- Core of the braked roller that meters stretch film on a wrapping robot.
- Datum: top of the carriage's lower plate. The film runs from 30 to 530 mm above it.
- End plugs: seats 65.08 mm in diameter and 20 mm long, with 70 mm rims whose inner faces stand at 20 and 546 mm. They carry the shafts and must stay tight.
- Outside: a bought rubber sleeve, bore 70 mm, is glued on over the full length.
- Load: the film pulls with 178 N in all across the roller, and the brake holds 6.8 N·m through the upper plug.
- Speed: about 160 rpm. The roller must run true.
- Indoors, dry. 300 a year.

The rubber sleeve asks for a 70 mm outside, which is a stock size in aluminium tube, so the outer surface needs no machining. I take a 3 mm wall and saw it to 526 mm.

Bending is no issue: 178 N spread over that length gives about 12 N·m, or 1.2 MPa, and a sag near 0.01 mm. Aluminium keeps the carriage light at the top of its travel.

What does matter is running true. The inside of drawn tube is not accurate enough for a press fit, so both ends are bored to 65 mm. The 65.08 mm plugs then sit with 0.08 mm of interference, and 2.5 mm of wall is left round them. Each bore is 21 mm deep for a 20 mm plug, so that the rim meets the tube's end before the plug bottoms. The tube needs no coating under its rubber.

The part in CadQuery (millimetres):

```python
"""Brake tube. Its lower end lies on z = 0, which is 20 mm above the brief's datum."""

import cadquery as cq

TRAY_Z = 42
TRAY_T = 8
HEAD_Z = 616
TRAY_TOP = TRAY_Z + TRAY_T
UNIT_H = 16
PLUG_HUB = 2
PLUG_L = 20
FILM_TUBE_L = HEAD_Z - TRAY_TOP - 2 * (UNIT_H + PLUG_HUB + 2)
BRAKE_TUBE = (70, 3)


def roller_tube(d, wall):
    """Bored at each end for its plug."""
    return (
        cq.Workplane("XY")
        .circle(d / 2)
        .circle(d / 2 - wall)
        .extrude(FILM_TUBE_L)
        .faces("<Z")
        .workplane()
        .hole(d - 2 * wall + 1, PLUG_L + 1)
        .faces(">Z")
        .workplane()
        .hole(d - 2 * wall + 1, PLUG_L + 1)
    )


result = roller_tube(*BRAKE_TUBE)
```
